We need a support that holds small units above the open tubes of a painted, welded steel base. Four go into each machine, 480 a year, and one shape must serve two places.

Place A, measured along the support from one end of its seat: tubes with level tops lie at 3 to 67, 93 to 157 and 308 to 372. The unit's screws stand at 80 and 250. It is a valve block of about 30 kg on two supports.

Place B: tubes lie at 0 to 13 and 106 to 170. Beyond them one support has nothing below it. Under the other, two level tubes run lengthwise from 170 on, with a gap of 26.5 between them along its middle. The screws are again at 80 and 250. It is a control box of about 8 kg on two supports.

The units are held by M6 screws from above and must come off without reaching underneath. The base stands still indoors.

A flat bar across the tubes is enough: S235, 330 x 40 x 6.35, cut by laser, then drilled and tapped in a jig. It is welded to the tubes before painting.

The two M6 threads are 170 apart, 85 either side of the middle. In both places they miss the tubes, so a long screw can come out below.

The thread sets the thickness. 6.35 gives six turns of M6, so no nut is needed underneath. Strength would allow less. In place A a screw carries about 75 N in a 151 span, which gives 2.7 Nm and about 12 MPa across the hole. In place B the bar without lengthwise tubes reaches 160 past its last tube, and 20 N at 80 gives even less.

At 330 long, the bar laps the third tube of place A by 22, enough for a weld.

The part in CadQuery (millimetres):

```python
"""Strap. The origin is in the middle of its underside; the brief measures from the end at x = -165."""

import cadquery as cq

FLAT = 6.35
M6 = (6, 1)
STRAP_L, STRAP_W, STRAP_HOLES = 330, 40, 170

r = 3

result = (
    cq.Workplane("XY")
    .box(STRAP_L, STRAP_W, FLAT, centered=(True, True, False))
    .edges("|Z")
    .fillet(r)
    # threads at their major diameter
    .cut(
        cq.Workplane("XY")
        .rarray(STRAP_HOLES, 1, 2, 1)
        .circle(M6[0] / 2)
        .extrude(FLAT)
    )
)
```
